- Holds a dichroic mirror, 34 × 26 × 3 mm, at 45° in a laser welding head. It must tilt slightly so that the beam can be centred from outside.
- Datum: where the beam meets the mirror's front; x along the incoming beam, z up. The beam leaves downward.
- The beam is about 15 mm across. A little passes the mirror and must not heat its glue.
- A camera looks down along z through the mirror.
- The head's wall is at x = 31. Through it, at (y, z): M3 pulling screws at (−6, ±11); pushing screws at (−13, ±17) and (13, 0); fixed 3 mm pins at (10, ±14), standing 3.5 mm out.
- Tilt: half a degree.
- Room: y −29 to 22, z −34 to 32.
- Clean, sealed, up to 2 kW of laser light. 200 a year.

The mirror's angle matters most, so the holder is a solid wedge. Its 45° face and its back are parts of one outline, milled in one clamping, and the mirror's seat is a single finishing cut.

The wedge is 34 mm wide and 42 mm high, which puts all three pushing screws on its back. The back stands at x = 30, 1 mm off the wall, and that gap is the room to tilt. The pins reach only 2.5 mm into their holes, to stop the holder from sliding but let it rock. The holes are 3.1 mm wide for that: half a degree takes 2.5 × tan 0.5° = 0.022 mm of play, and a 3 mm m6 pin leaves 0.092 to 0.098 mm. At least 0.07 mm remains for the anodising in the holes and for error in the pins' distance. Holes of 3.03 mm would leave these two at most 0.006 mm, and they need more. Two M3 threads, 7 mm deep, take the pulling screws.

A 16 mm hole from above gives the camera its view. An 18 mm hole along the beam lets leaked light pass to the wall behind. On the slope it opens to 18 × 25 mm. That leaves the glue 4 mm of seat at the sides, but only about 1 mm at the mirror's lower end.

6061 carries heat away. Black anodising swallows stray visible light, which helps the camera; of the laser's own light, at 1080 nm, a dyed coat still reflects much.

The model, in CadQuery:

```python
"""Mirror holder. The brief's datum lies at (50, -106, -8) here; the axes point the same way."""

import math
import cadquery as cq

HEAD_X = 90
BEAM_Y = -106
BEAM_Z = -8
NOZZLE_X = 50
MIRROR_WALL = HEAD_X - 9
PULL_SPOTS = [(BEAM_Y - 6, BEAM_Z + 11), (BEAM_Y - 6, BEAM_Z - 11)]
HOLDER_PIN_SPOTS = [(BEAM_Y + 10, BEAM_Z + 14), (BEAM_Y + 10, BEAM_Z - 14)]
MIRROR_T = 3
MIRROR_BACK = NOZZLE_X + BEAM_Z + MIRROR_T * math.sqrt(2)  # x + z on the holder's slope
HOLDER_X, HOLDER_TOP, HOLDER_FOOT, HOLDER_R = MIRROR_WALL - 1, BEAM_Z + 22, BEAM_Z - 20, 2


def drill(*profile):
    """A tool that enters along -x, from points (depth, diameter)."""
    return cq.Workplane("XY").polyline([(-depth, d / 2) for depth, d in profile]).close().revolve(360, (0, 0), (1, 0))


def tapped(m, depth, pitch):
    """Threads are plain at the major diameter; a blind one is drilled three pitches deeper."""
    core, floor = m - pitch, depth + 3 * pitch
    return drill((0, 0), (0, m), (depth, m), (depth, core), (floor, core), (floor + 0.3 * core, 0))


def reamed(d, depth):
    return drill((0, 0), (0, d), (depth + 1, d), (depth + 1 + 0.3 * d, 0))


HOLDER_THREADS = tapped(3, 7, 0.5)
HOLDER_PIN_HOLES = reamed(3.1, 3)  # play for half a degree of tilt, anodising and error in the pins' distance

holder = (
    cq.Workplane("XZ", origin=(0, BEAM_Y + 17, 0))
    .polyline([
        (MIRROR_BACK - HOLDER_TOP, HOLDER_TOP),
        (MIRROR_BACK - HOLDER_FOOT, HOLDER_FOOT),
        (HOLDER_X, HOLDER_FOOT),
        (HOLDER_X, HOLDER_TOP),
    ])
    .close()
    .extrude(34)
    .edges("|Y")
    .fillet(HOLDER_R)
)

for tool, spots in ((HOLDER_THREADS, PULL_SPOTS), (HOLDER_PIN_HOLES, HOLDER_PIN_SPOTS)):
    for y, z in spots:
        holder = holder.cut(tool.translate((HOLDER_X, y, z)))

HOLDER_SIGHT = (
    cq.Workplane("XY", origin=(NOZZLE_X, BEAM_Y, HOLDER_TOP))
    .circle(16 / 2)
    .extrude(BEAM_Z - 5 - HOLDER_TOP)
)
# what passes the mirror misses its glue, and ends on the body's wall
HOLDER_LEAK = (
    cq.Workplane("YZ", origin=(HOLDER_X, BEAM_Y, BEAM_Z))
    .circle(18 / 2)
    .extrude(NOZZLE_X - 6 - HOLDER_X)
)

result = holder.cut(HOLDER_SIGHT).cut(HOLDER_LEAK)
```
